The earth contact of a ship's draw-out circuit breaker is a jaw of two leaves on the cradle's floor, one on each side of a copper blade on the breaker; we need 2,000 leaves a year. Measured from the floor and the blade's middle plane, the blade is 4.76 mm thick, stands 34 to 64 mm high and slides lengthwise, its tapered end lying 55 mm behind the jaw's middle when connected and 5 mm in front of it when disconnected; two M6 studs stand 17 mm out and 28 mm apart, the floor is flat to 25 mm out, and the breaker passes 70 mm above it. Each leaf must press the blade with about 100 N in all positions, at 45 °C and under engine vibration, and the pair must carry 30 kA for one second.

The leaf is spring and conductor at once, so it is cut by laser from 1.9 mm CuCr1Zr strip, bent and silvered. Half the fault current in 50 × 1.9 = 95 mm² is 158 A/mm², which warms it by roughly 200 K in a second. Hard-drawn plain copper would begin to soften there; this alloy keeps its spring.

The 100 N act 49 mm above the floor and bend the root with 100 × 49 / 30 mm³ = 163 MPa. The leaf is bent further than it sits, so the blade has to spring it open.

The upright leans 3° toward the blade, and its top 12 mm flare back by 22°. The blade therefore rubs on a rounded bend of 4.9 mm radius and not on the cut top edge. The two ends of this bend are cut edges too: when a drawn-out breaker is pushed back in, the blade's taper meets the front one, and a sharp one would scrape the silver. So the blank's two side edges are rounded by 0.5 mm on the blade's side, from top to toe, before it is bent and silvered; both, because the jaw's second leaf is the same piece turned round. At disconnected, the width of 50 mm still overlaps the blade by 20 mm. The foot turns outward, with two 6.6 mm holes for the studs, and ends at 24.5 mm, on the flat of the floor.

CAD program (build123d, mm):

```python
"""Earth leaf. One side of the jaw, drawn as it sits on the blade, which it presses with 100 N; x = 0 is the blade's middle."""

from math import atan2, cos, degrees, radians, sin, tan
from build123d import *

BOX_T = 1.9
FRAME_T = 3.04
LINK_T = 4.76
CLEAR = {3: 3.4, 4: 4.5, 5: 5.5, 6: 6.6, 8: 9, 10: 11}
SIDES = (-1, 1)
EARTH_Z = 52
JAW_W, JAW_LEAN, JAW_FLARE, JAW_TOE, JAW_STUDS = 50, 3, 22, 24.5, [(17, s * 14) for s in SIDES]
JAW_EDGE_R = 0.5  # of the side edges toward the blade, whose taper meets the front one
CUT = Mode.SUBTRACT


def polar(r, angle, centre=(0, 0)):
    return centre[0] + r * cos(radians(angle)), centre[1] + r * sin(radians(angle))


def heading(a, b):
    return degrees(atan2(b[1] - a[1], b[0] - a[0]))


AXES = {"X": Vector(1, 0, 0), "Y": Vector(0, 1, 0), "Z": Vector(0, 0, 1)}


def outline(*corners):
    """A polygon; a corner's third number is its radius."""
    points = [c[:2] for c in corners]
    if sum(a[0] * b[1] - a[1] * b[0] for a, b in zip(points, points[1:] + points[:1])) < 0:
        points.reverse()
    with BuildSketch() as s:
        Polygon(*points, align=None)
        for c in corners:
            if len(c) > 2 and c[2]:
                fillet(s.vertices().sort_by_distance((*c[:2], 0))[0], c[2])
    return s.sketch


def circles(d, *centres):
    with BuildSketch() as s:
        with Locations(*(centres or [(0, 0)])):
            Circle(d / 2)
    return s.sketch


def folded(t, *path, r=None):
    """Section of a bent sheet that lies to the left of the path; the inside radius is r, or one thickness."""
    ways = [heading(a, b) for a, b in zip(path, path[1:])]
    near, far, r = [path[0]], [polar(t, ways[0] + 90, path[0])], r or t
    for corner, before, after in zip(path[1:], ways, ways[1:]):
        turn = (after - before + 180) % 360 - 180
        near.append((*corner, r + t if turn > 0 else r))
        far.append((*polar(t / cos(radians(turn / 2)), before + turn / 2 + 90, corner), r if turn > 0 else r + t))
    return outline(*near, path[-1], polar(t, ways[-1] + 90, path[-1]), *far[::-1])


def pad(axis, start, end, sketch, mode=Mode.ADD, draft=0):
    """Extrudes a sketch of (y, z), (x, z) or (x, y) along X, Y or Z; with draft it narrows toward the end."""
    plane = {"X": Plane.YZ.offset(start), "Y": Plane.XZ.offset(-start), "Z": Plane.XY.offset(start)}[axis]
    extrude(plane * sketch, amount=abs(end - start), dir=AXES[axis] * (1 if end > start else -1), taper=draft, mode=mode)


def pierce(axis, *sketches):
    for sketch in sketches:
        pad(axis, -600, 600, sketch, CUT)


rise, r = EARTH_Z - FRAME_T, 3
crown = LINK_T / 2 - (r + BOX_T) * (cos(radians(JAW_FLARE - JAW_LEAN) / 2) / cos(radians(JAW_FLARE + JAW_LEAN) / 2) - 1), rise
with BuildPart() as p:
    pad("Y", -JAW_W / 2, JAW_W / 2, folded(BOX_T, polar(12, 90 - JAW_FLARE, crown), crown, (crown[0] + rise * tan(radians(JAW_LEAN)), 0), (JAW_TOE, 0), r=r))
    fillet([p.edges().sort_by_distance((crown[0], s * JAW_W / 2, crown[1]))[0] for s in SIDES], JAW_EDGE_R)  # runs on from the bend to top and toe
    pierce("Z", circles(CLEAR[6], *JAW_STUDS))

result = p.part
```
